We need the top deck of a small three-wheel soccer robot, 100 a year. Measure from its centre, with bearings seen from above.

It rests on nine M3 standoffs: on bearings 0, 120 and 240°, 77 mm out, at 0 and ±85 mm sideways. A 9 mm h9 rod passes upright through the centre and pushes sideways with up to 180 N. The wheels stand on bearings 60, 180 and 300°; stay within 130 mm of the centre there.

Users bolt on their own M3 hardware, up to 5 kg, in places we can't predict, and bring leads up near the middle. People lean on it with 150 N.

The floor plate below wants the same outline and standoff holes, a 4.5 mm centre hole, and M3 holes 115 mm out, 15 mm to each side of every wheel line. Keep the deck light.

The deck and the floor plate want nearly the same holes, so I cut both from one blank: 2.28 mm 5052-H32 sheet, laser-cut and deburred. The deck keeps the floor plate's bolt holes as spares. Only its centre differs, drilled and reamed to 9.03 mm so that the rod has little play. 180 N on 9 x 2.28 mm is 9 MPa.

The outline is a triangle with cut corners. The long edges lie 82.5 mm out, 5.5 mm beyond the standoff line, and the corners 125 mm out, 5 mm inside the limit at the wheels. A full disc would add weight where nothing is held.

For the users' hardware there are 39 slots, 3.2 mm wide, on rows 10 mm apart. Some run square to the edge and some along it, so an M3 screw finds a place almost anywhere behind the long edges. Three rounded windows, 15 to 24.5 mm from the centre, let leads through and leave 10.5 mm of metal round the rod.

The part in CadQuery (millimetres):

```python
"""Deck plate. The floor plate's blank, its centre hole opened for the rod."""

import math
import cadquery as cq

SHEET = 2.28  # thickness of both plates
M3_HOLE = 3.3
DRIVE_BEARINGS = (180, 300, 60)
BAY_BEARINGS = (0, 120, 240)
EDGE_R = 82.5  # centre to a long edge
CORNER_R = 125  # centre to a cut corner
PLATE_FILLET = 4
STANDOFF_R, STANDOFF_PITCH = 77, 85  # line of the standoffs along each long edge
SPARE_HOLE_R = 89
SLOT_W, SLOT_PITCH = 3.2, 10  # M3 slots on a 10 mm grid
COMB_SLOTS, COMB_FROM, COMB_TO = 5, 30, 50  # slots square to the edge
SIDE_SLOT_START = 30
SIDE_SLOTS = {30: 35, 40: 45, 50: 55}  # row: far end
LONG_SLOTS = {60: 65, 70: 75}  # row: half length
WINDOW_FROM, WINDOW_TO, WINDOW_HALF_ANGLE, WINDOW_FILLET = 15, 24.5, 30, 3.5
FOOT_BOLT_R, FOOT_BOLT_PITCH = 115, 30
MAST_BORE = 9.03  # reamed in the deck, for bright bar 9 h9


def make_bay_slots():
    comb_x = (COMB_FROM + COMB_TO) / 2
    comb = [(comb_x, (i - (COMB_SLOTS - 1) / 2) * SLOT_PITCH) for i in range(COMB_SLOTS)]
    slots = cq.Workplane("XY").pushPoints(comb).slot2D(COMB_TO - COMB_FROM + SLOT_W, SLOT_W)
    for row, end in SIDE_SLOTS.items():
        y = (SIDE_SLOT_START + end) / 2
        slots = slots.pushPoints([(row, -y), (row, y)]).slot2D(end - SIDE_SLOT_START + SLOT_W, SLOT_W, 90)
    for row, half in LONG_SLOTS.items():
        slots = slots.pushPoints([(row, 0)]).slot2D(2 * half + SLOT_W, SLOT_W, 90)
    standoffs = [(STANDOFF_R, i * STANDOFF_PITCH / 2) for i in range(-2, 3)]  # three standoffs, two spare holes
    return slots.pushPoints(standoffs).circle(M3_HOLE / 2).extrude(SHEET)


def make_drive_holes():
    flare = math.tan(math.radians(WINDOW_HALF_ANGLE))
    window = [(x, side * x * flare) for x, side in ((WINDOW_FROM, 1), (WINDOW_FROM, -1), (WINDOW_TO, -1), (WINDOW_TO, 1))]
    bolts = [(SPARE_HOLE_R, 0), (FOOT_BOLT_R, FOOT_BOLT_PITCH / 2), (FOOT_BOLT_R, -FOOT_BOLT_PITCH / 2)]
    holes = cq.Workplane("XY").pushPoints(bolts).circle(M3_HOLE / 2).extrude(SHEET)
    return cq.Workplane("XY").polyline(window).close().extrude(SHEET).edges("|Z").fillet(WINDOW_FILLET).union(holes)


def make_chassis_plate():
    """The lower plate."""
    half_cut = (EDGE_R - CORNER_R * math.cos(math.radians(60))) / math.sin(math.radians(60))
    corners = [
        (CORNER_R * math.cos(a) - y * math.sin(a), CORNER_R * math.sin(a) + y * math.cos(a))
        for a in map(math.radians, DRIVE_BEARINGS)
        for y in (-half_cut, half_cut)
    ]
    plate = cq.Workplane("XY").polyline(corners).close().extrude(SHEET).edges("|Z").fillet(PLATE_FILLET)
    bay_slots = make_bay_slots()
    for bearing in BAY_BEARINGS:
        plate = plate.cut(bay_slots.rotate((0, 0, 0), (0, 0, 1), bearing))
    drive_holes = make_drive_holes()
    for bearing in DRIVE_BEARINGS:
        plate = plate.cut(drive_holes.rotate((0, 0, 0), (0, 0, 1), bearing))
    return plate


result = make_chassis_plate().faces(">Z").workplane(origin=(0, 0, 0)).hole(MAST_BORE)
```
